Wanted: the dark windscreen of a scale aircraft's cabin, five a year. Datum: the ground under the cabin's centre, x across, y aft, z up, mm.

It lies behind painted trim and panels. Their inner face lies 2 mm inside these ellipses, half width x half length: 111 x 212 at z = 96, 126 x 225 at 118, 134.5 x 228 at 144, 137.5 x 219 at 172, 134 x 200 at 200, 126 x 174 at 226, 111 x 136 at 252, 92 x 92 at 274.

- Below, it meets a second pane edge to edge on the plane z = 169.1 + 0.231 y, hidden by a trim band 8.5 mm high.
- Above, it ends under a ring at z = 274.
- At each side a pillar 8 mm wide covers it. The pillar's front edge runs through (±111, −129, 144), (±107, −93, 226) and (±86, −33, 274). Painted panels follow behind: inboard of x = ±103 a fixed roof panel, outboard of it a door that swings out and up.
- It sees rotor wash, and sun up to 45 °C.

The pane curves both ways, so flat sheet won't bend to it. I form tinted acrylic in a hollow tool. The face that touches the tool is the outer one, and that is the face bonded to the trim, so the accurate side is where it counts. The sheet starts at 3 mm and draws down to about 2 mm.

The outer face lies 0.15 mm inside the trim, for glue. At the sides I don't follow the slanting pillars. Flat cuts at x = ±113 and y = −26 are simple to trim, and with the doors shut they end out of sight behind the pillars or the panels aft of them. Above about z = 210 the pane reaches past the pillar into the doorway, by up to about 24 mm, and shows when the door is open. No glue goes on that strip, or it would hold the door shut. The shut door clears it by only 0.15 mm; if it rubs, the strip is cut back to the pillar's rear edge.

The lower edge is the exception. It meets the other pane with a 0.1 mm joint, so it is routed to the band's slope. About 4 mm of pane is bonded behind the band there. The top stops 0.1 mm under the ring.

The model, in CadQuery:

```python
"""Screen. Bonded all round: to the band, the pillars and the underside of the neck ring."""

from math import cos, hypot, radians, tan
import cadquery as cq

SEAM, BOND = 0.1, 0.15  # glue lines: edge to edge, and in a lap
CABIN = [(66, 70, 163), (80, 94, 193), (96, 111, 212), (118, 126, 225), (144, 134.5, 228), (172, 137.5, 219), (200, 134, 200), (226, 126, 174), (252, 111, 136), (274, 92, 92), (280, 85, 77)]
WALL = 2
CABIN_TOP = 274
WAIST_Z, WAIST_SLOPE = 173.5, radians(13)
BAND_H = 8.5
GLASS_T = 2
SCREEN_X, SCREEN_BACK = 113, -26  # trimmed edges, behind the pillars and the panels aft of them
PANE_JOINT = -BAND_H / 2  # from the waist; the two panes meet behind the middle of the silver band, and both are bonded to it


def cabin(depth):
    """All that lies inside the cabin's skin by more than depth."""
    rings = []
    for k, (z, width, length) in enumerate(CABIN):
        below, above = CABIN[max(k - 1, 0)], CABIN[min(k + 1, len(CABIN) - 1)]
        inset = [depth * hypot(1, (above[i] - below[i]) / (above[0] - below[0])) for i in (1, 2)]
        ring = cq.Edge.makeEllipse(
            length - inset[1],
            width - inset[0],
            pnt=cq.Vector(0, 0, z),
            dir=cq.Vector(0, 0, 1),
            xdir=cq.Vector(0, 1, 0),
        )
        rings.append(cq.Wire.assembleEdges([ring]))
    return cq.Solid.makeLoft(rings)


def bottom(y):
    """Height of the screen's lower edge at y."""
    return WAIST_Z + (PANE_JOINT + SEAM / 2) / cos(WAIST_SLOPE) + y * tan(WAIST_SLOPE)


top = CABIN_TOP - SEAM
front = -300  # clear of the cabin

room = (
    cq.Workplane("YZ")
    .polyline([(SCREEN_BACK, bottom(SCREEN_BACK)), (SCREEN_BACK, top), (front, top), (front, bottom(front))])
    .close()
    .extrude(SCREEN_X, both=True)
)

result = (
    cq.Workplane(obj=cabin(WALL + BOND))
    .intersect(room)
    .cut(cq.Workplane(obj=cabin(WALL + BOND + GLASS_T)))
)
```
